A tray ahead of a cargo drone's frame must carry its electronics, about 1 kg in all, through rain, dust and vibration; 2,000 are needed a year. With y rearward from the body's middle and z = 0 under its floor, it stands on a plate with screws at (±70, −102) and (±70, −130), fits between beams at x = ±133, and meets an upper shell at z = 76 that is screwed from below at (±79, −162) and (±60, −290). Inside go a flight controller (screws at x = ±45, y = −172 and −224) and a modem (±34, −312); below hang a radar altimeter (±26, −264) and a radar and camera bracket (±24, −358), cables enter at the rear and leave at the front, and an undercarriage module needs a rest at (±111, −123), z = −10.

The units hang well ahead of the plate's screws, so the tub has to be stiff for its weight. PA6-GF30 in 2 mm walls does this, because the walls stand 76 mm high and make a deep box. They lean by 1.5° to leave the tool.

The plan is 262 mm wide beside the beams and narrows to 148 mm at the front. All units screw to the flat floor, from inside or from below.

Four hollow columns, about 12 mm across at the rim, run the full height. A screwdriver reaches up through them to the shell's screws, and the columns stay closed to the inside. Two round feet, 30 mm across and 10 mm deep, are moulded into the floor as rests for the module, each with a 3 mm drain. The drain opens in the middle of the face on which the module bears, and the module would shut a plain hole. So a groove in that face, 4 mm wide and 1 mm deep, leads the water from the drain to the foot's rear edge, out of the headwind. It leaves 1 mm of the foot's 2 mm wall.

Open notches in the rear and front walls take the cables, and 9 mm holes lead to the units below. A 5 mm hole in each shoulder takes a breather plug. The front notch, 14 mm wide and 20 mm deep, would let in rain and dust round the radar's 4 mm cable. A slit rubber plug of that size, grooved for the 2 mm wall, closes it; like the breathers, it is a separate piece. Its hole is 3.6 mm across, 14 mm below the rim, and grips the cable. Its top stands 0.5 mm proud, so that the upper shell squeezes it, and its lips are 2 mm thick, because the radar's bracket stands 5 mm ahead of the wall.

CAD program (FreeCAD, mm):

```python
"""Nose tub. Here the underside of its floor lies at z = 114.2, not at z = 0."""

import math

import FreeCAD as App
import Part
from FreeCAD import Vector

WALL = 2.4  # thickness at the columns' screw seats
CLEAR = {3: 3.4, 4: 4.5, 5: 5.5, 6: 6.6, 8: 9}
FRAME_Z = 150
BEAM_H = 80
BEAM_TOP = FRAME_Z + BEAM_H / 2
CROSS_H = 71.6
CROSS_BOTTOM = FRAME_Z - CROSS_H / 2
TUB_SCREWS = [(s * 70, y) for s in (-1, 1) for y in (-102, -130)]
TUB_PLAN = [(131, -86), (131, -147), (101, -149), (80, -192), (80, -300), (74, -378)]
TUB_WELLS = [(s * x, y) for s in (-1, 1) for x, y in ((79, -162), (60, -290))]
TUB_WALL, TUB_DRAFT, TUB_FOOT, TUB_FOOT_SIZE = 2, 1.5, (111, -123), (30, 10)
TUB_VENT, TUB_VENT_D = (14, 27), 5  # a breather in each shoulder, from its top corner
CONTROLLER_Y = -198
CONTROLLER_SCREWS = (45, 26)
MODEM_Y = -312
MODEM_SCREW_X = 34
TERRAIN_Y = -264
TERRAIN_SCREW_X = 26
NOSE_SCREW = (24, -358)


def tan(angle):
    return math.tan(math.radians(angle))


def both_sides(half):
    return [*half, *((-x, y) for x, y in reversed(half))]


def inset(points, by):
    """The polygon with each side moved inward."""
    ps = [Vector(x, y, 0) for x, y in points]
    sides = list(zip(ps, ps[1:] + ps[:1]))
    turn = math.copysign(1, sum(a.cross(b).z for a, b in sides))
    normals = [Vector(0, 0, turn).cross((b - a).normalize()) for a, b in sides]
    moved = [p + (m + n) * (by / (1 + m.dot(n))) for p, m, n in zip(ps, normals[-1:] + normals, normals)]
    return [(p.x, p.y) for p in moved]


def outline(ps, radii):
    """The edges of a flat polygon, its corners rounded by one radius each."""
    corners, edges = [], []
    for before, p, after, r in zip(ps[-1:] + ps, ps, ps[1:] + ps[:1], radii):
        if r:
            a, b = (before - p).normalize(), (after - p).normalize()
            half = a.getAngle(b) / 2
            reach = r / math.tan(half)
            middle = p + (a + b).normalize() * (r / math.sin(half) - r)
            corners.append((p + a * reach, middle, p + b * reach))
        else:
            corners.append((p, p, p))
    for (start, middle, end), following, r in zip(corners, corners[1:] + corners[:1], radii):
        if r:
            edges.append(Part.Arc(start, middle, end).toShape())
        edges.append(Part.LineSegment(end, following[0]).toShape())
    return edges


def stack(levels, radii):
    """A ruled solid between two outlines, each given as (height, points); its flat sides are true planes."""
    ends = [outline([Vector(x, y, z) for x, y in points], radii) for z, points in levels]
    faces = [Part.Face(Part.Wire(edges)) for edges in ends]
    for a, b in zip(*ends):
        if isinstance(a.Curve, Part.Line):
            a0, a1 = [v.Point for v in a.Vertexes]
            b0, b1 = [v.Point for v in b.Vertexes]
            faces.append(Part.Face(Part.makePolygon([a0, a1, b1, b0, a0])))
        else:
            faces += Part.makeRuledSurface(a, b).Faces
    return Part.makeSolid(Part.makeShell(faces))


def room(levels, wall, radii):
    """The hollow of a cup whose outside is stack(levels), open at the first level."""
    (z0, rim), (z1, floor) = levels
    way = math.copysign(1, z1 - z0)
    radii = [r and max(r - wall, 0.8) for r in radii]
    return stack([(z0, inset(rim, wall)), (z1 - way * wall, inset(floor, wall))], radii)


def drafted(points, z0, z1, draft):
    return [(z0, points), (z1, inset(points, abs(z1 - z0) * tan(draft)))]


def pin(d, z0, z1, at=(0, 0)):
    """A round from z0 up to z1."""
    return Part.makeCylinder(d / 2, z1 - z0, Vector(at[0], at[1], z0))


def column(d, top, bottom, at, draft):
    """A round that is d across at its top and widens downward."""
    height = top - bottom
    return Part.makeCone(d / 2 + height * tan(draft), d / 2, height, Vector(at[0], at[1], bottom))


TUB_LEVELS = drafted(both_sides(TUB_PLAN), BEAM_TOP, CROSS_BOTTOM, TUB_DRAFT)
CONTROLLER_HOLES = [(a * CONTROLLER_SCREWS[0], CONTROLLER_Y + b * CONTROLLER_SCREWS[1]) for a in (-1, 1) for b in (-1, 1)]
MODEM_HOLES = [(s * MODEM_SCREW_X, MODEM_Y) for s in (-1, 1)]
TERRAIN_HOLES = [(s * TERRAIN_SCREW_X, TERRAIN_Y) for s in (-1, 1)]
NOSE_HOLES = [(s * NOSE_SCREW[0], NOSE_SCREW[1]) for s in (-1, 1)]
TUB_WAYS = [(0, TERRAIN_Y), (0, NOSE_SCREW[1])]
SHOULDER_SLANT = math.degrees(math.atan2(TUB_PLAN[1][1] - TUB_PLAN[2][1], TUB_PLAN[1][0] - TUB_PLAN[2][0]))
TUB_VENTS = [
    App.Placement(
        Vector(s * TUB_PLAN[1][0], TUB_PLAN[1][1], BEAM_TOP),
        App.Rotation(Vector(0, 0, 1), s * SHOULDER_SLANT) * App.Rotation(Vector(1, 0, 0), 90 + TUB_DRAFT),
    )
    * App.Placement(Vector(-s * TUB_VENT[0], -TUB_VENT[1], 0), App.Rotation())
    for s in (-1, 1)
]


def tub_moulding():
    """Carries the flight controller, the modem and the nose sensors; the module's front rests against its two round feet."""
    radii, (foot, drop) = [4, 7, 0, 0, 0, 7, 7, 0, 0, 0, 7, 4], TUB_FOOT_SIZE
    feet = [Vector(s * TUB_FOOT[0], TUB_FOOT[1], CROSS_BOTTOM) for s in (-1, 1)]

    def cup(wall):
        r, low, knee = foot / 2 - wall, wall - drop, 3 - drop + wall / 2
        lower = Part.makeCone(r - 4, r - 1, knee - low, Vector(0, 0, low))
        upper = Part.makeCone(r - 1, r, wall - knee, Vector(0, 0, knee))
        return lower.fuse(upper)

    tub = stack(TUB_LEVELS, radii).fuse([cup(0).translated(at) for at in feet]).removeSplitter()
    tub = tub.cut(room(TUB_LEVELS, TUB_WALL, radii))
    tub = tub.cut([cup(TUB_WALL).translated(at) for at in feet])
    tub = tub.cut([pin(3, -drop, 0).translated(at) for at in feet])
    groove = Part.makeBox(4, foot / 2 + 2, 2, Vector(-2, -2, -drop - 1))
    tub = tub.cut([groove.translated(at) for at in feet])  # grooves that lead the drains out from under the module

    for at in TUB_WELLS:
        tub = tub.fuse(column(12.2, BEAM_TOP, CROSS_BOTTOM + 1, at, 0.7))
        tub = tub.cut(column(8.4, BEAM_TOP - WALL, CROSS_BOTTOM, at, 0.7))
        tub = tub.cut(pin(4, BEAM_TOP - WALL, BEAM_TOP, at))

    for y, half, depth in ((TUB_PLAN[0][1], 24, 56), (TUB_PLAN[-1][1], 7, 20)):  # a slit rubber plug closes the front notch
        notch = [(-half, BEAM_TOP), (half, BEAM_TOP), (half - 2, BEAM_TOP - depth), (2 - half, BEAM_TOP - depth)]
        edges = outline([Vector(x, y + 6, z) for x, z in notch], [0, 0, 4, 4])
        tub = tub.cut(Part.Face(Part.Wire(edges)).extrude(Vector(0, -12, 0)))

    for places, d in ((TUB_SCREWS + CONTROLLER_HOLES + MODEM_HOLES + TERRAIN_HOLES + NOSE_HOLES, CLEAR[4]), (TUB_WAYS, 9)):
        tub = tub.cut([pin(d, CROSS_BOTTOM, CROSS_BOTTOM + TUB_WALL, at) for at in places])
    return tub


tub = tub_moulding()
tub = tub.cut([pin(TUB_VENT_D, -TUB_WALL - 1, 1).transformed(at.toMatrix()) for at in TUB_VENTS])

result = tub.removeSplitter()
Part.show(result)
```
